- Last gear of a wheel drive; it turns the wheel's shaft and must not slip on it.
- Measured along the shaft from the gearbox's z = 0.
- Driving pinion: glass-filled nylon, 10 teeth, module 0.8, shift +0.4, 14.7 mm away, z 3.2 to 11.1. Reduction 2.6:1.
- Shaft: knurl 7 mm over its crests (7.00 to 7.06), z 5.1 to 9.9 with its lowest 0.3 mm tapered, then a collar 8.4 mm across up to z 10.5.
- Below: a fixed boss of 6.6 mm radius up to z 3.9, and a thrust washer 12 mm across with its top at z 4.7.
- Above: another gear's face at z 11.1.
- 0.6 N m at stall, 80 rpm in normal running, both directions.
- 200,000 a year, put on with an arbor press.

A 2.6:1 step from 10 teeth gives 26, at module 0.8. Acetal suits the glass-filled nylon pinion, and the tooth load is 0.6 / 0.0104 = 58 N.

Room is tight along the shaft, so the rim and the hub sit at different heights. The rim spans z 3 to 10.6, which uses 7.4 mm of the pinion. The hub spans only z 4.9 to 9.9, so the fixed boss and the washer fit inside the gear from below and the shaft's collar from above. A 2 mm web joins the two.

The bore is 6.9 mm, 0.1 mm under the knurl's crests. It must be held to 6.78 to 6.90 mm, which keeps the press between 0.10 and 0.28 mm; a bore 0.1 mm over size could leave none. At stall the joint sees 0.6 / 0.0035 = 171 N round its surface. The knurl's taper and the bore's upper chamfer leave 4.2 mm of full grip, z 5.4 to 9.6. Over 7 mm diameter and that length the load is 1.9 MPa in shear. Chamfers at both ends help the press start straight.

Moulding leaves the teeth finished.

The part in CadQuery (millimetres):

```python
"""Output gear."""

import math
import cadquery as cq


def polar(radius, angle):
    return radius * math.cos(math.radians(angle)), radius * math.sin(math.radians(angle))


def lean(height, angle):
    """How far a drafted wall moves over its height."""
    return height * math.tan(math.radians(angle))


LEAD_IN = 0.3
CORNER_R = 0.6
STAGES = [(0.5, (12, 0.3), (38, -0.3)), (0.5, (14, 0.3), (37, -0.3)), (0.6, (13, 0.3), (37, -0.3)), (0.8, (10, 0.4), (26, 0))]
PRESSURE_ANGLE, BACKLASH, DEDENDUM, TIP_ROOM, ROOT_FILLET, GEAR_RIM = 20, 0.14, 1.25, 0.25, 0.38, 2.6  # the last four in modules
CENTRES = [12.5, 12.75, 15, 14.7]
WHEEL_LEVELS = [(3.8, 6.8), (7.3, 10.6), (11.1, 14.9), (3, 10.6)]
OUTPUT_HUB = (4.9, 9.9)
GEAR_WEBS, GEAR_HUBS_R, RECESS_DRAFT = [1.6, 1.6, 1.6, 2], [3.6, 3.6, 3.6, 5.3], 4
KNURL_D = 7
KNURL_PRESS = 0.1

PINION, WHEEL = 1, 2  # places in a stage


def root_radius(stage, gear):
    teeth, shift = STAGES[stage][gear]
    return STAGES[stage][0] * (teeth / 2 - DEDENDUM + shift)


def tip_radius(stage, gear):
    return CENTRES[stage] - root_radius(stage, PINION if gear == WHEEL else WHEEL) - TIP_ROOM * STAGES[stage][0]


def toothing(stage, gear, z):
    """An involute spur gear's outline with filleted roots, and a tooth on +x."""
    module, (teeth, shift), angle = STAGES[stage][0], STAGES[stage][gear], math.radians(PRESSURE_ANGLE)
    pitch, root, tip, blend = module * teeth / 2, root_radius(stage, gear), tip_radius(stage, gear), ROOT_FILLET * module
    base = pitch * math.cos(angle)
    involute = lambda a: math.tan(a) - a
    thick = module * (math.pi / 2 + 2 * shift * math.tan(angle)) - BACKLASH / 2
    half = lambda r: math.degrees(thick / (2 * pitch) + involute(angle) - involute(math.acos(min(base / r, 1))))

    # The fillet leaves the flank at the radius form, on the involute or on the radial line under it, and meets the root circle at the angle foot
    if root + blend > math.hypot(base, blend):
        form, foot = math.hypot(base, math.sqrt((root + blend) ** 2 - base ** 2) - blend), half(root + blend) + math.degrees(blend / base)
    else:
        form, foot = math.sqrt((root + blend) ** 2 - blend ** 2), half(base) + math.degrees(math.asin(blend / (root + blend)))
    radii = [form + (tip - form) * k / 5 for k in range(6)]

    outline = cq.Workplane("XY", origin=(0, 0, z)).moveTo(*polar(root, -foot))
    for k in range(teeth):
        turn = 360 * k / teeth
        outline = (
            outline
            .radiusArc(polar(form, turn - half(form)), blend)
            .spline([polar(r, turn - half(r)) for r in radii[1:]], includeCurrent=True)
            .threePointArc(polar(tip, turn), polar(tip, turn + half(tip)))
            .spline([polar(r, turn + half(r)) for r in radii[-2::-1]], includeCurrent=True)
            .radiusArc(polar(root, turn + foot), blend)
            .threePointArc(polar(root, turn + 180 / teeth), polar(root, turn + 360 / teeth - foot))
        )
    return outline.close()


def wheel_recess(stage):
    """Inner radius, outer radius and depth of the recess in each face of a wheel."""
    foot, top = WHEEL_LEVELS[stage]
    return GEAR_HUBS_R[stage], root_radius(stage, WHEEL) - GEAR_RIM * STAGES[stage][0], (top - foot - GEAR_WEBS[stage]) / 2


def gear_wheel(stage):
    """The large wheel of a stage, cored on both sides to a web."""
    (foot, top), (hub, rim, depth) = WHEEL_LEVELS[stage], wheel_recess(stage)
    wheel = toothing(stage, WHEEL, foot).extrude(top - foot)
    slope = lean(depth, RECESS_DRAFT)
    for face, floor, corners in ((foot, foot + depth, ">Y"), (top, top - depth, "<Y")):
        recess = (
            cq.Sketch()
            .polygon([(hub, face), (rim, face), (rim - slope, floor), (hub + slope, floor), (hub, face)])
            .vertices(corners)
            .fillet(CORNER_R / 2)
        )
        wheel = wheel.cut(cq.Workplane("XZ").placeSketch(recess).revolve(360, (0, 0, 0), (0, 1, 0)))
    return wheel


gear = gear_wheel(3)
for face, end in zip(WHEEL_LEVELS[3], OUTPUT_HUB):
    gear = gear.cut(cq.Workplane("XY", origin=(0, 0, face)).circle(GEAR_HUBS_R[3] + LEAD_IN).extrude(end - face))

# A straight bore with a chamfer at each mouth
bore_r = (KNURL_D - KNURL_PRESS) / 2
gear = gear.cut(cq.Workplane("XY").circle(bore_r).extrude(WHEEL_LEVELS[3][1]))
gear = (
    gear.edges("%CIRCLE")
    .filter(lambda e: math.isclose(e.radius(), bore_r, abs_tol=1e-4))
    .chamfer(LEAD_IN)
)

result = gear
```
